- Stub axle for one side of a swinging knife frame. There is no room for a shaft right through.
- Datum: the inner face of the rocker plate, which turns with the pin. The plate is 6 mm thick, with a 16 mm bore.
- Two ball bearings, bore 20, with a spacer between them: a stack 45 mm long that begins 3 mm inside the datum. Their inner rings are 29.6 mm across and must be clamped to the pin.
- The plate, too, must be clamped without play, and come off with the bearings left in place.
- Load: 200 N across the axis, 17 mm outside the datum, reversing 117 times a minute.
- Floury air, a little steam; 800 a year.

Plate and bearings must each be clamped, and released separately. So the pin has a collar between them and a thread in each end.

The collar is 3 mm long, the gap between plate and bearings. At 26 mm across it bears on the inner ring alone. The journal is 44.5 mm long for a 45 mm stack, and the spigot 5.5 mm for a 6 mm plate. A washer and M8 screw at each end therefore press on the parts, not on the pin.

At the spigot's root the load bends the pin by 200 N x 17 mm = 3.4 N m. With the M8 thread inside, 370 mm³ remain, which gives 9 MPa. C45 turns well and resists fretting better than mild steel.

Journal and spigot are 0.04 mm under size and slide on by hand. The threads are 18 mm deep and stop short of each other in the 53 mm length. The pin is turned in two chuckings, then blackened.

CAD program (CadQuery, mm):

```python
"""Pivot pin. Clamped in both bearings between its collar and a washer."""

import math
import cadquery as cq

PLATE = 3
THICK = 6
PITCH = {3: 0.5, 4: 0.7, 5: 0.8, 6: 1, 8: 1.25, 10: 1.5, 12: 1.75, 24: 3}
LEAD_IN = 0.5
FRAME_Y = 108
POST_Y = 153
PIN_SPIGOT_D = 16
PIN_COLLAR_D = 26
PIN_THREAD = (8, 18)
PIVOT_UNIT_ENDS = (-12, 33)
SHAFT_D = 20
SHAFT_PLAY, SHAFT_CHAMFER = 0.04, 1
FRAME_OUT = FRAME_Y + PLATE


def pilot_depth(d, depth):
    return depth + math.ceil(3 * PITCH[d])


def tap(d, depth):
    """A blind thread down from the origin, with the tap drill's hole beyond it."""
    core, deep = (d - PITCH[d]) / 2, pilot_depth(d, depth)
    return turned((0, 0), (d / 2, 0), (d / 2, -depth), (core, -depth), (core, -deep), (0, -deep - 0.6 * core))


def turned(*points):
    """Revolves a half section of (radius, z) about z."""
    return cq.Workplane("XZ").polyline(points).close().revolve(360, (0, 0, 0), (0, 1, 0))


PIN_COLLAR_L, PIN_INNER = (POST_Y - THICK - FRAME_OUT - end for end in PIVOT_UNIT_ENDS[::-1])

r, spigot, top, end = (SHAFT_D - SHAFT_PLAY) / 2, (PIN_SPIGOT_D - SHAFT_PLAY) / 2, THICK - 0.5, 0.5 - PIN_INNER
thread = tap(*PIN_THREAD)

result = (
    turned(
        (0, end),
        (r - SHAFT_CHAMFER, end),
        (r, end + SHAFT_CHAMFER),
        (r, -PIN_COLLAR_L),
        (PIN_COLLAR_D / 2, -PIN_COLLAR_L),
        (PIN_COLLAR_D / 2, 0),
        (spigot, 0),
        (spigot, top - LEAD_IN),
        (spigot - LEAD_IN, top),
        (0, top),
    )
    .cut(thread.translate((0, 0, top)))
    .cut(thread.rotate((0, 0, 0), (1, 0, 0), 180).translate((0, 0, end)))
)
```
